- Lower seat of a strong compression spring; it passes the spring's force to a rod inside a fixed tube.
- Datum: the cross pin's axis.
- Tube: 18 mm outside, stainless, slotted on both sides. The seat slides about 17 mm, at most 24 mm, up and down it at every cycle, about 400 an hour.
- Pin: 6 mm, 32 mm long, through seat, slots and rod; it must stay put without clips.
- Spring: 34 mm outside, 21 mm inside, its end 8 mm above the datum.
- Below: a fixed cap, 16 mm under the datum at rest.
- Greatest force 2.14 kN.
- No regular oiling.
- 25 needed each year.

A stainless seat would tend to gall on a stainless tube that gets no oil, so this is turned from phosphor bronze. The 18.2 mm bore leaves 0.2 mm of play on the tube.

The seat is 34 mm across, the same as the spring, which supports the whole end coil. At 16 mm high it guides itself on the tube and stays 8 mm clear of the cap below.

The cross hole runs through the middle of the height. The pin bears on about 6.9 mm of bronze each side, so 2.14 kN gives 2,140 / (2 × 6.9 × 6) = 26 MPa. The hole is reamed 0.02 mm under the pin's size: the pin is pressed in and stays. At 32 mm it ends 1 mm inside the rim at both sides.

The part in CadQuery (millimetres):

```python
"""Spring seat. Its underside lies on z = 0, with the cross pin's axis at z = 8 and the spring on top."""

import cadquery as cq

TIGHT = 0.02
SPRING_TUBE_D = 18
LOAD_NUT_Z = 1588
SEAT_Z = 1364
SEAT_H = 16
CROSS_PIN_D = 6
LOAD_SPRING = {"wire": 6.5, "outer": 34, "active_coils": 21, "free_length": 219, "fitted_length": LOAD_NUT_Z - SEAT_Z - SEAT_H}
LEAD_IN = 0.4


def ream(d, depth):
    """Fits with a lead-in, reamed or bored."""
    return (
        cq.Workplane("XY", origin=(LOAD_SPRING["outer"] / 2, 0, SEAT_H / 2))
        .polyline([(0, 0), (0, d / 2 + LEAD_IN), (-LEAD_IN, d / 2), (-depth, d / 2), (-depth, 0)])
        .close()
        .revolve(360, (0, 0, 0), (1, 0, 0))
    )


edge = 0.5

seat = (
    cq.Workplane("XY")
    .circle(LOAD_SPRING["outer"] / 2)
    .circle((SPRING_TUBE_D + 0.2) / 2)
    .extrude(SEAT_H)
    .faces("|Z")
    .edges()
    .chamfer(edge)
    .cut(ream(CROSS_PIN_D - TIGHT, LOAD_SPRING["outer"]))
)

result = seat
```
